A small soldering-kit robot car needs one piece that is both its frame and its circuit. Measure from the axle's plan position, nose toward -x. The 35 mm wheel discs have their inner faces at y = ±36.5, and their axle lies 12.6 mm below the underside. Two gearmotors are stuck underneath on 30 x 17 mm areas centred at (-8, ±20.2). A cell tray, 31.6 mm along x and 57.7 mm along y, sits on top at x = 10, and an M5 skid bolt passes through at x = -63. Forward-looking sensor pairs stand at x = -58.7, y = ±31.2 and ±35.9; floor sensors at x = -69 and -63.9, y = ±10; lamps at (22.8, ±34.8). The other parts may be placed freely. Beginners solder everything by hand; leads are 0.5 mm round and header pins 0.64 mm square. The car may be 115 x 100 mm. Yearly need: 50,000.

The piece must carry load and copper together, so I use 1.6 mm FR4, etched, drilled and routed, with all copper on the underside where the beginner solders.

The outline follows the neighbours. Between the wheels the waist is 59 mm wide, 7 mm short of each wheel. The nose is one arc of R52 that ends in two round horns, 79 mm across, which leave about 1.8 mm of board outside the outermost sensor hole. Behind the wheels two ears, 74 mm across, carry the lamps. Their front corners are rounded to R2.5 and pass the wheels with about 0.9 mm to spare; a square corner would leave only about 0.25 mm.

Lead holes are 0.8 mm. Header pins measure 0.9 mm across their corners, so they get 1.0 mm. The skid bolt has a 5.3 mm hole, and three 1.5 mm tooling holes locate the panel.

CAD program (FreeCAD, mm):

```python
"""Chassis board."""

import math
import FreeCAD as App
import Part
from FreeCAD import Vector

BOARD_T, NOSE_X, NOSE_R, TAIL_X, WAIST = 1.6, -77.5, 52, 26.5, 59
HORN_Y, HORN_R, HORN_BLEND = 37, 2.5, 6
EAR_X, EAR_Y, EAR_R = 12.5, 37, 2.5
TOOLING_HOLES, TOOLING_D = [(16, -35), (-39, 26.6), (-47.5, -20.3)], 1.5
SKID_X = -63
SKID_HOLE = 5.3
PITCH = 2.54
LEAD_HOLE = 0.8
PIN_HOLE = 1
RESISTOR_SPAN = 3 * PITCH
TRIMMER_LEGS = 5
TO92_STAGGER = 1.9
CAPACITOR_PITCH = 2.5
FLOOR_Y, FLOOR_EMITTER_X, FLOOR_RECEIVER_X = 10, -69, -63.9
AHEAD_X, AHEAD_EMITTER_Y, AHEAD_RECEIVER_Y = -58.7, 35.9, 31.2
TRIMMER_X, TRIMMER_INNER_Y, TRIMMER_OUTER_Y = -52.8, 12.3, 22.4
PULL_UP_X, PULL_UP_Y, PULL_UP_PITCH = -36.6, 20.3, PITCH
LAMP_X, LAMP_Y, LAMP_RESISTOR_X, LAMP_RESISTOR_Y = 22.8, 34.8, 20, 30.35
CONTROLLER_X, COMPARATOR_X, HEADER_Y, MODE_X = -24.5, -47.2, 9.4, -8.9
TRIMMERS = {"RV1": (TRIMMER_X, -TRIMMER_OUTER_Y, 0), "RV2": (TRIMMER_X, -TRIMMER_INNER_Y, 0), "RV3": (TRIMMER_X, TRIMMER_INNER_Y, 0), "RV4": (TRIMMER_X, TRIMMER_OUTER_Y, 0)}
RESISTORS_220 = {"R11": (-65.6, 15.5, 0), "R17": (-65.6, -15.5, 0), "R14": (-59.2, 22.5, 90), "R20": (-58.9, -19.6, -90),
                 "R9": (LAMP_RESISTOR_X, -LAMP_RESISTOR_Y, 0), "R8": (LAMP_RESISTOR_X, LAMP_RESISTOR_Y, 0)}
RESISTORS_510 = {"R6": (-37.8, -16.6, 0), "R7": (-25.3, PULL_UP_Y, 90)}
RESISTORS_5K1 = {"R12": (-58.7, FLOOR_Y, 90), "R15": (-58.7, -FLOOR_Y, -90), "R22": (-31.3, -16.2, 90),
                 **{ref: (PULL_UP_X + k * PULL_UP_PITCH, PULL_UP_Y, 90) for k, ref in enumerate(("R3", "R2", "R4", "R5"))}}
RESISTORS_22K = {"R18": (-68.2, 21.7, 90), "R21": (-68.2, -21.7, -90)}
TRANSISTORS = {"Q1": (-42.4, -12.4, 0), "Q2": (-43.2, 12.4, 180)}
SWITCHES = {"SW1": (-28.1, -23.6, 90), "SW2": (MODE_X, -5.7, -90)}
AHEAD_EMITTERS = {"D9": (AHEAD_X, -AHEAD_EMITTER_Y, 0), "D7": (AHEAD_X, AHEAD_EMITTER_Y, 0)}
AHEAD_RECEIVERS = {"Q6": (AHEAD_X, -AHEAD_RECEIVER_Y, 0), "Q5": (AHEAD_X, AHEAD_RECEIVER_Y, 0)}
FLOOR_EMITTERS = {"D5": (FLOOR_EMITTER_X, -FLOOR_Y, 90), "D3": (FLOOR_EMITTER_X, FLOOR_Y, 90)}
FLOOR_RECEIVERS = {"Q4": (FLOOR_RECEIVER_X, -FLOOR_Y, 90), "Q3": (FLOOR_RECEIVER_X, FLOOR_Y, 90)}
MOTOR_PADS = {"J5": (-43.5, -22.9, 0), "J6": (-42.5, 24.8, 180)}
SUPPLY_PADS = {"J4": (-28.6, -15.9, 0)}
CONTROLLER, COMPARATOR = {"U1": (CONTROLLER_X, 0, 0)}, {"U2": (COMPARATOR_X, 0, 180)}
HEADERS = {"J1": (CONTROLLER_X, -HEADER_Y, 0), "J3": (CONTROLLER_X, HEADER_Y, 180)}
ISP_HEADER = {"J2": (MODE_X, 5.9, -90)}
DISC_CAPACITORS = {"C2": (-38.5, -23, -90), "C4": (-41, -23.8, 90), "C5": (-43.6, 19, 0)}
BULK_CAPACITOR = {"C1": (-33.6, -24.2, -90)}
LAMPS = {"D1": (LAMP_X, -LAMP_Y, 180), "D2": (LAMP_X, LAMP_Y, 180)}


def row(count, pitch=PITCH, y=0.0):
    """Pins along x, centred."""
    return [((k - (count - 1) / 2) * pitch, y) for k in range(count)]


def dip(count):
    """The pins of a 7.62 wide DIP package, from pin 1 on."""
    return row(count // 2, y=-1.5 * PITCH) + row(count // 2, y=1.5 * PITCH)[::-1]


RESISTOR_PINS = row(2, RESISTOR_SPAN)
TRIMMER_PINS = [(-TRIMMER_LEGS / 2, -TRIMMER_LEGS / 2), (TRIMMER_LEGS / 2, 0), (-TRIMMER_LEGS / 2, TRIMMER_LEGS / 2)]
TO92_PINS = [(TO92_STAGGER / 2, 0), (-TO92_STAGGER / 2, PITCH), (-TO92_STAGGER / 2, -PITCH)]  # base, emitter, collector
PAIR_PINS = [(0, PITCH / 2), (0, -PITCH / 2)]
FOOTPRINTS = {
    "resistor": ({**RESISTORS_220, **RESISTORS_510, **RESISTORS_5K1, **RESISTORS_22K}, RESISTOR_PINS, LEAD_HOLE),
    "trimmer": (TRIMMERS, TRIMMER_PINS, PIN_HOLE),
    "transistor": (TRANSISTORS, TO92_PINS, LEAD_HOLE),
    "switch": (SWITCHES, row(3), LEAD_HOLE),
    "sensor": ({**AHEAD_EMITTERS, **AHEAD_RECEIVERS, **FLOOR_EMITTERS, **FLOOR_RECEIVERS}, PAIR_PINS, LEAD_HOLE),
    "wires": ({**MOTOR_PADS, **SUPPLY_PADS}, PAIR_PINS, PIN_HOLE),
    "controller": (CONTROLLER, dip(16), LEAD_HOLE),
    "comparator": (COMPARATOR, dip(14), LEAD_HOLE),
    "header": (HEADERS, row(8), PIN_HOLE),
    "isp header": (ISP_HEADER, row(4), PIN_HOLE),
    "disc capacitor": (DISC_CAPACITORS, row(2, CAPACITOR_PITCH), LEAD_HOLE),
    "bulk capacitor": (BULK_CAPACITOR, row(2, CAPACITOR_PITCH), LEAD_HOLE),
    "lamp": (LAMPS, row(2), LEAD_HOLE),
}


def polar(radius, angle):
    return radius * math.cos(math.radians(angle)), radius * math.sin(math.radians(angle))


def pins_at(place, pins):
    """Where the pins of a part at this place lie on the board."""
    x, y, angle = place
    c, s = polar(1, angle)
    return [(x + c * u - s * v, y + s * u + c * v) for u, v in pins]


def board_outline():
    nose = Vector(NOSE_X + NOSE_R, 0, 0)
    horn = Vector(nose.x - math.sqrt((NOSE_R - HORN_R) ** 2 - HORN_Y ** 2), HORN_Y, 0)
    blend_y = WAIST / 2 + HORN_BLEND
    blend = Vector(horn.x + math.sqrt((HORN_R + HORN_BLEND) ** 2 - (HORN_Y - blend_y) ** 2), blend_y, 0)
    horn_start = nose + (horn - nose) * (NOSE_R / (NOSE_R - HORN_R))
    horn_end = horn + (blend - horn) * (HORN_R / (HORN_R + HORN_BLEND))
    waist_start = Vector(blend.x, WAIST / 2, 0)

    # centres of the ear's fillets
    root = Vector(EAR_X - EAR_R, WAIST / 2 + EAR_R, 0)
    front = Vector(EAR_X + EAR_R, EAR_Y - EAR_R, 0)
    rear = Vector(TAIL_X - EAR_R, EAR_Y - EAR_R, 0)
    along_x, along_y = Vector(EAR_R, 0, 0), Vector(0, EAR_R, 0)

    side = [
        Part.Arc(horn_start, horn + Vector(0, HORN_R, 0), horn_end),
        Part.Arc(horn_end, blend - Vector(HORN_BLEND, 0, 0), waist_start),
        Part.LineSegment(waist_start, root - along_y),
        Part.Arc(root - along_y, root + Vector(*polar(EAR_R, -45)), root + along_x),
        Part.LineSegment(root + along_x, front - along_x),
        Part.Arc(front - along_x, front + Vector(*polar(EAR_R, 135)), front + along_y),
        Part.LineSegment(front + along_y, rear + along_y),
        Part.Arc(rear + along_y, rear + Vector(*polar(EAR_R, 45)), rear + along_x),
        Part.LineSegment(rear + along_x, Vector(TAIL_X, 0, 0)),
    ]
    edges = [curve.toShape() for curve in side]
    edges += [edge.mirror(Vector(0, 0, 0), Vector(0, 1, 0)) for edge in reversed(edges)]
    nose_arc = Part.Arc(Vector(horn_start.x, -horn_start.y, 0), Vector(NOSE_X, 0, 0), horn_start)
    edges.append(nose_arc.toShape())
    return Part.Face(Part.Wire(edges))


def hole(x, y, diameter):
    return Part.makeCylinder(diameter / 2, BOARD_T + 2, Vector(x, y, -1))


outline = board_outline()
holes = [hole(SKID_X, 0, SKID_HOLE)]
holes += [hole(x, y, TOOLING_D) for x, y in TOOLING_HOLES]
for places, pins, drill in FOOTPRINTS.values():
    holes += [hole(x, y, drill) for place in places.values() for x, y in pins_at(place, pins)]
board = outline.extrude(Vector(0, 0, BOARD_T)).cut(holes)

result = board
Part.show(result)
```
